Two cables that twist with a robot's swivel need a clamp high above the turret's deck, so that they have length enough to twist. A stand must carry this clamp from an existing pad.

With the pad's middle as origin and x along its two M6 threads, which are 84 mm apart:
- the clamp's seat is upright, at x 90, and faces back toward the pad;
- the clamp's middle is 260 mm above the pad;
- its two M6 screws lie level, 84 mm apart, across x;
- the clamp block is 100 mm wide and 32 high.

The cables may pull with 50 N either way along x. The stand is fitted by hand after the turret is built, and it shares the turret's dusty surroundings. One per robot, 1,000 a year.

A strip with a single bend reaches from the pad to the clamp. It is cut by laser from 6 mm mild steel S235 and bent up by 90° with an inner radius of 8 mm.

The foot lies flat on the pad, with two plain holes 84 mm apart. It runs on to x 90, where the upright leg's inner face is the clamp's seat.

The leg is 40 mm wide. At the bottom, 50 N × 260 mm = 13 N m on 40 by 6 mm gives 54 MPa, well under the steel's yield of 235. Only the head has to be wider: 100 by 36 mm, to back the whole clamp. The flat blank is therefore T-shaped.

The clamp's M6 threads are cut into the head, so one hand can hold the cables while the other drives the screws. Corners are rounded by 5 mm, since cables pass close by.

The model, in FreeCAD:

```python
"""Lead stand."""

import FreeCAD as App
import Part
from FreeCAD import Vector

CLEARANCE = {3: 3.4, 4: 4.5, 5: 5.5, 6: 6.6, 8: 9, 10: 11, 12: 13.5, 16: 17.5, 20: 22}
PANEL_THICK = 6
WIDE, HEEL, LEGS = 40, 52, (145, 275)  # a bent strip: from its end to the middle of its pad; length of each leg
STAND_HEAD, STAND_BEND, STAND_CORNER = (36, 100), 8, 5
CLAMP_SCREWS = 84
CLAMP_SIZE = 6
CLAMP_SPOTS = [side * CLAMP_SCREWS / 2 for side in (-1, 1)]


def edges_at(shape, *middles):
    return [e for e in shape.Edges if any(e.CenterOfMass.distanceToPoint(m) < 0.01 for m in middles)]


back = LEGS[0] - HEEL + PANEL_THICK / 2
seat = back - PANEL_THICK  # the face of the stand's head that takes the clamp
top = PANEL_THICK / 2 + LEGS[1]
head_middle = top - STAND_HEAD[0] / 2

# The bent strip, from the end of its foot to the middle of its head
profile = [(-HEEL, 0), (back, 0), (back, head_middle), (seat, head_middle), (seat, PANEL_THICK), (-HEEL, PANEL_THICK)]
points = [Vector(x, -WIDE / 2, z) for x, z in profile]
strip = Part.Face(Part.makePolygon(points + points[:1])).extrude(Vector(0, WIDE, 0))
strip = strip.makeFillet(STAND_BEND, edges_at(strip, Vector(seat, 0, PANEL_THICK)))
strip = strip.makeFillet(STAND_BEND + PANEL_THICK, edges_at(strip, Vector(back, 0, 0)))
foot_corners = [Vector(-HEEL, side * WIDE / 2, PANEL_THICK / 2) for side in (-1, 1)]
strip = strip.makeFillet(STAND_CORNER, edges_at(strip, *foot_corners))

# The head
head = Part.makeBox(PANEL_THICK, STAND_HEAD[1], STAND_HEAD[0], Vector(seat, -STAND_HEAD[1] / 2, top - STAND_HEAD[0]))
head = head.makeFillet(STAND_CORNER, [e for e in head.Edges if abs(e.Length - PANEL_THICK) < 0.01])

stand = strip.fuse(head).removeSplitter()

# Clearance holes in the foot, and the threads of the clamp screws in the head
holes = []
for spot in CLAMP_SPOTS:
    holes.append(Part.makeCylinder(CLEARANCE[CLAMP_SIZE] / 2, PANEL_THICK + 2, Vector(spot, 0, -1)))
    holes.append(Part.makeCylinder(CLAMP_SIZE / 2, PANEL_THICK + 2, Vector(seat - 1, spot, head_middle), Vector(1, 0, 0)))

result = stand.cut(holes)
Part.show(result)
```
